A delivery robot's 5.5 kg battery, 140 mm long, 200 wide and 110 high, stands on a sheet floor between blocks that stop it sliding, and needs something across its middle to hold it down against 160 N upwards, which is three times its weight. From the battery's middle, M5 threads lie flush in the floor 87 mm to the front and rear, other units begin at 102 mm on that line, and the battery's plug leaves one end face from 32 mm off the centreline; a 3 mm sponge pad on top is to be squeezed to 2 mm. Staff change the battery from above, in a dry compartment, and 50 robots are built a year.

Sheet folded to a top hat needs no tool and comes off with two screws from above. The top's underside is 112 mm over the floor, which squeezes the pad to 2 mm on a 110 mm battery. The legs stand 2 mm clear of the end faces, and the feet end at 96 mm, 6 short of the nearest unit.

At 40 mm wide, the strap passes the plug with 12 mm to spare. Taken as a simply supported beam, the top carries 160 N × 146 mm / 8 = 2,920 N mm on a section of 26.7 mm³, or 109 MPa. 5052-H32 yields at about 190, so 2 mm is enough, and this alloy folds well at a 2 mm inside radius.

CAD program (build123d, mm):

```python
"""Battery strap."""

from build123d import *

SHEET_T, BEND_R = 2, 2
PAD_SQUEEZED = 2
BATTERY, STRAP_W, STRAP_LEG_X, STRAP_SCREW_X, STRAP_END_X = (140, 200, 110), 40, 73, 87, 96
STRAP_H = BATTERY[2] + PAD_SQUEEZED
HIGH = (Align.CENTER, Align.CENTER, Align.MAX)


def pair(pitch, centre=(0, 0)):
    return [(centre[0] + k * pitch / 2, centre[1]) for k in (-1, 1)]


def drilled(d, depth, places):
    """Holes in the open part, each down the z axis of its place."""
    with Locations(*places):
        Cylinder(d / 2, depth, align=HIGH, mode=Mode.SUBTRACT)


def folded(plane, points, width):
    """Adds a strip of sheet, folded along a centre line through these points."""
    with BuildSketch(plane) as section:
        with BuildLine():
            line = FilletPolyline(*points, radius=BEND_R + SHEET_T / 2)
        trace(line, line_width=SHEET_T)
    extrude(section.sketch, width / 2, plane.z_dir, both=True)


x, z, t = STRAP_LEG_X, STRAP_H + SHEET_T / 2, SHEET_T / 2
with BuildPart() as strap:
    folded(Plane.XZ, [(-STRAP_END_X, t), (-x, t), (-x, z), (x, z), (x, t), (STRAP_END_X, t)], STRAP_W)
    drilled(5.5, 5, [(*p, 4) for p in pair(2 * STRAP_SCREW_X)])

result = strap.part
```
